- Catch wheel of a robot joint's holding brake, 600 a year.
- Runs on a 28 mm motor shaft, squeezed between two flat washers of 47 mm outside that turn with the shaft. It must slip between them at 2.9 N m.
- A 6 mm steel pin moves radially. Its tip is 28.5 mm from the shaft's axis when pulled in and 25.5 mm when sprung out.
- Pulled in, the pin must clear the wheel. Sprung out, it must stop the wheel within 70 degrees.
- The pin's axis lies 4.5 mm above a deck, and the wheel's underside 3.2 mm above it.
- The pin may strike at full motor speed. Dry, enclosed space.

Six teeth stop the wheel within 60 degrees. They reach 27.9 mm from the axis at their corners, so the withdrawn pin clears them by 0.6 mm. When sprung out it overlaps them by 2.3 mm and still stays 1 mm off the 49 mm body.

The washers slip at 2.9 N m, which limits the force on a tooth to 2.9 / 0.0267 = 109 N, apart from the first blow. A shaft caught at speed turns on until this friction has stopped it. Each tooth is 4 mm wide, and its root sees about 46 MPa.

I choose 1.9 mm spring steel for that blow and for wear between the washers. Laser cutting gives teeth and bore in one pass, and tumbling takes off the burrs that would score the washers. The 28.3 mm bore runs free on the shaft, so only friction drives the star. Its thickness places it at 3.2 to 5.1 mm, across the pin's axis.

The model, in CadQuery:

```python
"""Large brake star, drawn with its underside at z = 0; the deck lies at z = -3.2."""

import cadquery as cq

STAR_T = 1.9
JOURNAL = 28
STAR = 28

tabs = (
    cq.Workplane("XY")
    .polarArray(STAR - 3, 0, 360, 6)
    .rect(5.6, 4)
    .extrude(STAR_T)
)

star = (
    cq.Workplane("XY")
    .circle(STAR - 3.5)
    .circle(JOURNAL / 2 + 0.15)
    .extrude(STAR_T)
    .union(tabs)
)

result = star
```
